- Ties the two front posts of a robot's frame, so that they don't lean when the front axle pushes sideways on them in a bend.
- The posts are 40 mm square, and their facing sides are 164 mm apart.
- Datum: the posts' feet. The tie's middle is 100 mm above them.
- Load: both posts lean the same way, which bends each end of the tie with up to 120 N m, in an S.
- It sits behind the front bumper, in road spray.
- One per robot, 200 a year.

The load is bending at the ends, so a flat strip would do little here. A 40 x 40 x 2 mm tube in S235 covers the posts' full width and can be welded all round. At its ends 120 N m over 3,500 mm³ makes 34 MPa.

It is sawn square to 164 mm. Once welded, the posts' walls close both ends, so the tube needs a vent for weld gas and for liquid from the coating line. I put one 5 mm hole in the underside, where it drains. It is at mid-length, where S-shaped bending passes through zero, so the hole costs no strength.

CAD program (OpenSCAD, mm):

```openscad
// Crossbar. It lies along z, with y up; the origin is its middle, 100 above the posts' feet.

$fn = 96;

TUBE = 40;
TUBE_WALL = 2;
TUBE_R = 4;
FRONT_POST_X = 102;
VENT = 5;
eps = 0.01;

module rounded_square(width, r) {
    offset(r = r)
        square(width - 2 * r, center = true);
}

// Square tube along z, its middle at the origin.
module tube(length) {
    linear_extrude(height = length, center = true)
        difference() {
            rounded_square(TUBE, TUBE_R);
            rounded_square(TUBE - 2 * TUBE_WALL, TUBE_R - TUBE_WALL);
        }
}

// Holes in the tube's -y wall.
module tube_holes(stations, diameter) {
    for (z = stations)
        translate([0, -TUBE / 2 - eps, z])
            rotate([-90, 0, 0])
                cylinder(d = diameter, h = TUBE_WALL + 2 * eps);
}

difference() {
    tube(2 * FRONT_POST_X - TUBE);
    tube_holes([0], VENT);
}
```
